Three 5.953 mm balls, evenly spaced and measuring 19.90 to 19.94 mm across their outsides, turn a clamp's rod and are pushed outward with about 270 N each if it is blocked in mid-turn; something has to back them inside an aluminium piston that they would dent, and let them share the load. Measured from the rod's flange, which has a 0.5 mm root radius against a 19.7 mm cage, the balls' centres lie at 4.3 mm and the piston's shoulder at 8.6 mm, while the piston's bore is 24 mm. The space is greased, and 2,000 clamps a year need one each.

A small contact under 270 N calls for a surface as hard as the balls, so the ring is 100Cr6, hardened through. It is turned from bar, and the bore and ends are ground after hardening.

The bore is 20 mm, paired with the parts inside to run 0.06 to 0.1 mm over the size across the balls. At 23.5 mm outside, the ring has 0.25 mm of radial room in the piston. It can therefore centre itself on the three balls instead of leaning on one.

The wall is 1.75 mm. Three loads of 270 N bend it with about 0.19 × 270 × 10.9 = 560 N mm, which is 130 MPa over a length of 8.4 mm. That length also leaves 0.2 mm of end play, so tightening the piston cannot clamp the ring. The 0.3 mm chamfers let the ring sit within about 0.01 mm of the flange in spite of its root radius, and the end play absorbs that.

The model, in build123d:

```python
"""Ball ring. Hardened backing, so that the balls don't dent the piston."""

from build123d import *

EDGE = 0.3  # broken edges
CAGE_L = 8.6
RING_ID = 20.0  # paired with the parts inside, 0.06 to 0.1 over the size across the balls
RING_OD = 23.5
RING_END_PLAY = 0.2
RING_L = CAGE_L - RING_END_PLAY
inner = RING_ID
outer = RING_OD
length = RING_L

with BuildPart() as tube:
    with BuildSketch():
        Circle(outer / 2)
        Circle(inner / 2, mode=Mode.SUBTRACT)
    extrude(amount=length)
    chamfer(tube.edges().filter_by(GeomType.CIRCLE), EDGE)

result = tube.part
```
